- Links two neighbouring AA cells in series in a remote control's battery bay: the plus pole of one, the minus pole of the other.
- Datum: middle of the part's lower edge; x across, y toward the bay's roof.
- Cell axes at x ±7.5, y 7.4.
- Slot in the ABS housing: 29.1 mm wide at the mouth, narrowing 0.5° a side toward the roof at y 15; 0.8 mm deep. The part slides in from the open side and must stay when the bay is empty.
- Minus pole: a coil spring, 5.6 mm outside, of 0.5 mm wire, sits on this part, centred and joined for good at the bench. It pushes with 4.4 N.
- Plus pole: rigid contact, standing at least 0.5 mm proud of the plate.
- Current up to 0.2 A. Must not rust in a damp cupboard.
- Either pole may fall on either side. 300,000 a year.

Current is small and the spring supplies the force, so plain DC01 sheet of 0.3 mm is enough. Nickel plating keeps rust away and takes solder. At this volume one die cuts and embosses it.

Each side has the same embossed button, 0.9 mm high, so the plate works either way round. At the plus pole the button's flat top, 2.7 mm across, is the contact. At the minus pole its cone, 4.5 mm across at the root, centres the spring, whose inside is 4.6 mm; the spring is then soldered round it.

The plate is 28.5 mm wide, so it enters the slot freely. A barb on each edge stands out 0.4 mm, with a ramp toward the roof and a square shoulder behind. Where the barbs end up, the slot is about 28.9 mm wide, so each bites roughly 0.2 mm into the ABS and holds the plate when the cells are out. The plate also has a 1.5 mm hole above each button.

The part in build123d (millimetres):

```python
"""Cell bridge."""

import math
from build123d import *

DRAFT = 0.7
AA_PITCH = 15
AA_Z = 9.2
AA_ROOF = 16.8
CONTACT_T = 0.3
CONTACT_LOW = 1.8
CONTACT_BUTTON = (2.7, 0.9)
TAB = (2.4, 4.5)
CONTACT_HIGH, CONTACT_TRIM, CONTACT_HOLE = AA_ROOF - CONTACT_LOW, 1.5, (1.5, 12.6)
BARB = (0.4, 11, 13)                            # height, shoulder, end of the ramp


def post(x, y, root, tip, d, draft=DRAFT):
    """A round boss or cored hole along z, d across at its tip and drafted toward its root."""
    high = abs(tip - root)
    return Solid.make_cone(d / 2 + high * math.tan(math.radians(draft)), d / 2, high, Plane((x, y, root), x_dir=(0.8, 0.6, 0), z_dir=(0, 0, tip - root)))


def contact_places(cells):
    return [((k - (cells - 1) / 2) * AA_PITCH, AA_Z - CONTACT_LOW) for k in range(cells)]


cells = 2

half, (wide, high) = (cells * AA_PITCH - CONTACT_TRIM) / 2, CONTACT_BUTTON
with BuildPart() as part:
    with BuildSketch():
        edge = [(half, 0), (half, BARB[1]), (half + BARB[0], BARB[1]), (half, BARB[2]), (half, CONTACT_HIGH)]
        Polygon(*edge, *[(-x, y) for x, y in edge[::-1]], align=None)
        if cells == 1:
            Rectangle(TAB[0], CONTACT_HIGH + TAB[1], align=(Align.CENTER, Align.MIN))
        with Locations(*((x, CONTACT_HOLE[1]) for x, _ in contact_places(cells))):
            Circle(CONTACT_HOLE[0] / 2, mode=Mode.SUBTRACT)
    extrude(amount=CONTACT_T)
    add([post(x, y, CONTACT_T, CONTACT_T + high, wide, 45) for x, y in contact_places(cells)])
    add([post(x, y, 0, high, wide, 45) for x, y in contact_places(cells)], mode=Mode.SUBTRACT)

result = part.part
```
